Front frame for the touch screen on a delivery robot. Guests and staff press it, grab it and wipe it all day. Origin at the middle of its front face; sizes in mm.
- Display: 232 x 156 x 6, of which 217 x 136 lights up. It is taped in from behind and must sit centred within 1.
- Rear shell: meets this part 12 behind the front face, with an outline of 271 x 190 and corners of R22.
- A flat carrier plate lies in that same plane and presses the display forward through foam.
- Shell and plate are fixed from behind by 2.9 mm tapping screws at (±121, ±55); two more hold the plate alone at (±121, 0). They enter up to 8.5 deep.
- No screws in sight from the front.
- 600 a year.

A visible frame with hidden fixings and locating ribs is a moulding: ABS, 2.5 mm thick, in the body's light grey. It is a shallow tray, 12 mm deep, whose rim has 1.5 degrees of draft, and its front edge is rounded to 3.5 mm for the hands that grab it.

The opening is 223 × 145 mm. That clears the lit area by 3 mm at the sides and 4.5 mm above and below, and still covers the display's edge by 4.5 to 5.5 mm, where the tape goes.

Eight short ribs, 1.5 mm thick and 2.5 mm high, stand 1 mm off the display's edges and centre it.

Six bosses rise to the joint plane, 6 mm wide at their tips, with pilot holes of 2.3 mm narrowing to 2.1. The holes are 9.5 mm deep, so the longest screw doesn't reach the front wall. At x ±121 the bosses stand about 2 mm clear of the display.

CAD program (FreeCAD, mm):

```python
"""Head bezel. x runs to the right, y back from the front face, z up from the lower edge: the brief's origin lies at z = 95."""

import math
import FreeCAD as App
import Part
from FreeCAD import Vector

SIDES = (-1, 1)
BOSS_D, BOSS_PILOT = 6, 2.3  # moulded bosses for ST2.9 screws
WALL = 2.5  # front and rim
DRAFT, RIB_DRAFT = 1.5, 0.6
RIB_T = 1.5
HEAD_W, HEAD_H, HEAD_R = 271, 190, 22
BEZEL_D = 12
OPENING = (223, 145)
DISPLAY = (232, 156, 6)
DISPLAY_ROOM = 1
HEAD_SCREWS = [(sx * 121, sz * 55) for sx in SIDES for sz in SIDES]  # from the head's middle
CARRIER_SCREWS = [(sx * 121, 0) for sx in SIDES]


def tan(degrees):
    return math.tan(math.radians(degrees))


def rounded_rectangle(width, height, radius, y):
    """An upright outline at y, around the head's middle."""
    a, b = width / 2 - radius, height / 2 - radius
    corners = [(a, b, 0), (-a, b, 90), (-a, -b, 180), (a, -b, 270)]
    arcs = []
    for x, z, start in corners:
        points = []
        for angle in (start, start + 45, start + 90):
            t = math.radians(angle)
            points.append(Vector(x + radius * math.cos(t), y, HEAD_H / 2 + z + radius * math.sin(t)))
        arcs.append(points)
    edges = []
    for i, (p1, p2, p3) in enumerate(arcs):
        edges.append(Part.Arc(p1, p2, p3).toShape())
        edges.append(Part.LineSegment(p3, arcs[(i + 1) % 4][0]).toShape())
    return Part.Wire(edges)


def wells(places, y, depth, bore, lean):
    """Tapered plugs from y, bore wide at their tips: the bosses, or their pilot holes."""
    direction = Vector(0, math.copysign(1, depth), 0)
    length = abs(depth)
    return [
        Part.makeCone(bore / 2 + length * tan(lean), bore / 2, length, Vector(x, y, z), direction)
        for x, z in places
    ]


def head_outline(inset, y):
    return rounded_rectangle(HEAD_W - 2 * inset, HEAD_H - 2 * inset, HEAD_R - inset, y)


def in_head(places):
    return [(x, HEAD_H / 2 + z) for x, z in places]


def bezel_block(inset):
    front_inset = inset + (BEZEL_D - inset) * tan(DRAFT)
    block = Part.makeLoft([head_outline(inset, BEZEL_D), head_outline(front_inset, inset)], True, True)
    front_edges = [e for e in block.Edges if abs(e.CenterOfMass.y - inset) < 0.001]
    return block.makeFillet(3.5 - inset, front_edges)


bezel = bezel_block(0).cut(bezel_block(WALL))
opening = Part.Face(rounded_rectangle(*OPENING, 1, 0)).extrude(Vector(0, WALL, 0))
bezel = bezel.cut(opening)

# ribs that locate the display
ribs = []
rib_x = (DISPLAY[0] + 2 * DISPLAY_ROOM + RIB_T) / 2
rib_z = (DISPLAY[1] + 2 * DISPLAY_ROOM + RIB_T) / 2
for sx in SIDES:
    for sz in SIDES:
        x, z = sx * 60, HEAD_H / 2 + sz * rib_z
        ribs.append(Part.makeBox(30, 2.5, RIB_T, Vector(x - 15, WALL, z - RIB_T / 2)))
        x, z = sx * rib_x, HEAD_H / 2 + sz * 27.5
        ribs.append(Part.makeBox(RIB_T, 2.5, 30, Vector(x - RIB_T / 2, WALL, z - 15)))

screws = in_head(HEAD_SCREWS + CARRIER_SCREWS)
bosses = wells(screws, WALL, BEZEL_D - WALL, BOSS_D, RIB_DRAFT)
bezel = bezel.multiFuse(ribs + bosses).removeSplitter()
for pilot in wells(screws, BEZEL_D, WALL - BEZEL_D, BOSS_PILOT - 0.2, RIB_DRAFT):
    bezel = bezel.cut(pilot)

result = bezel
Part.show(result)
```
